Each outrigger of our mobile manipulator is a 60 × 60 × 5 mm square tube lying on the deck. Two M16 screws pass down through it into the deck, each under a washer of 30 mm outside diameter. The foot at the tube's far end pushes up with 4.5 kN, which puts about 12 kN on the outer screw. We tighten to 40 kN so that the joint never opens, and the hollow tube cannot take that on its walls. Design the piece that carries the clamping force past them. The holes in the tube can be drilled to suit you, up to 40 mm, the width of its flat. Coolant should not get into the tube here. We need 480 a year.

A steel ring standing in the tube takes the screw's force straight from washer to deck. It is 60 mm long, the same as the tube's height, so both ends finish flush.

The bore is 17.5 mm, clearance for M16. The outside is 29.7 mm, which puts the whole end face under the 30 mm washer and drops into a plain 30 mm drilled hole. Inside its chamfers each end face keeps 378 mm², and 40 kN gives 106 MPa there, comfortable for S235.

It is turned and drilled from bar, with 0.5 mm chamfers to help it enter. Welding it to the tube at both walls closes the holes against coolant and keeps the sleeve in place when the outrigger is taken off. Both welds must be ground flush with the sleeve's ends, or the washer and the deck would bear on the beads instead of the end faces.

The model, in build123d:

```python
"""Outrigger sleeve."""

from build123d import *

CLEARANCE = {4: 4.5, 5: 5.5, 6: 6.6, 8: 9, 10: 11, 12: 13.5, 16: 17.5}
LEG = 60
LEG_INSERT = 30
STANDING = (Align.CENTER, Align.CENTER, Align.MIN)


def pilot_hole(hole):
    """Diameter and full-diameter depth of the drill under a tap or reamer."""
    if "pitch" in hole:
        return round(hole["d"] - hole["pitch"], 1), hole["deep"] + 3 * hole["pitch"] * hole["blind"]
    if "reamed" in hole:
        return hole["d"] - 0.2, hole["deep"] + 0.5 * hole["blind"]
    return hole["d"], hole["deep"]


def cut_holes(holes):
    """Sinks a list of holes into the part that is being built."""
    for hole in holes:
        with Locations(Plane(hole["at"], z_dir=hole["along"])):
            Cylinder(hole["d"] / 2, hole["deep"], align=STANDING, mode=Mode.SUBTRACT)
            if hole.get("blind"):
                d, deep = pilot_hole(hole)
                Cylinder(d / 2, deep, align=STANDING, mode=Mode.SUBTRACT)
                with Locations((0, 0, deep)):
                    Cone(d / 2, 0, 0.3 * d, align=STANDING, mode=Mode.SUBTRACT)
            if "countersink" in hole:
                Cone(hole["countersink"] / 2, 0, hole["countersink"] / 2, align=STANDING, mode=Mode.SUBTRACT)
            if "counterbore" in hole:
                Cylinder(hole["counterbore"][0] / 2, hole["counterbore"][1], align=STANDING, mode=Mode.SUBTRACT)


def outline(points, plane=Plane.XY):
    """A sketch through (x, y) or (x, y, corner radius)."""
    if sum(a[0] * b[1] - a[1] * b[0] for a, b in zip(points, [*points[1:], points[0]])) < 0:
        points = points[::-1]
    with BuildSketch(plane) as shape:
        Polygon(*[p[:2] for p in points], align=None)
        for x, y, radius in (p for p in points if len(p) == 3):
            fillet(shape.vertices().sort_by_distance((x, y, 0))[0], radius)
    return shape.sketch


def chamfered(section):
    """A half section of (diameter, z) or (diameter, z, chamfer), as (radius, z) with the chamfers cut."""
    points = []
    for before, here, after in zip([section[-1], *section], section, [*section[1:], section[0]]):
        corner = Vector(here[0] / 2, here[1])
        ends = [corner + (Vector(p[0] / 2, p[1]) - corner).normalized() * here[2] for p in (before, after)] if len(here) == 3 else [corner]
        points += [(round(p.X, 4), round(p.Y, 4)) for p in ends]
    return points


def half_section(section):
    return outline(chamfered(section), Plane.XZ)


def ring_section(bore, outside, length, edge=0.5):
    return [(bore, 0, edge), (outside, 0, edge), (outside, length, edge), (bore, length, edge)]


LEG_SLEEVE = ring_section(CLEARANCE[16], LEG_INSERT - 0.3, LEG)  # keeps the bolt from crushing the tube
section = LEG_SLEEVE
holes = ()

with BuildPart() as piece:
    revolve(half_section(section), Axis.Z)
    cut_holes(holes)

result = piece.part
```
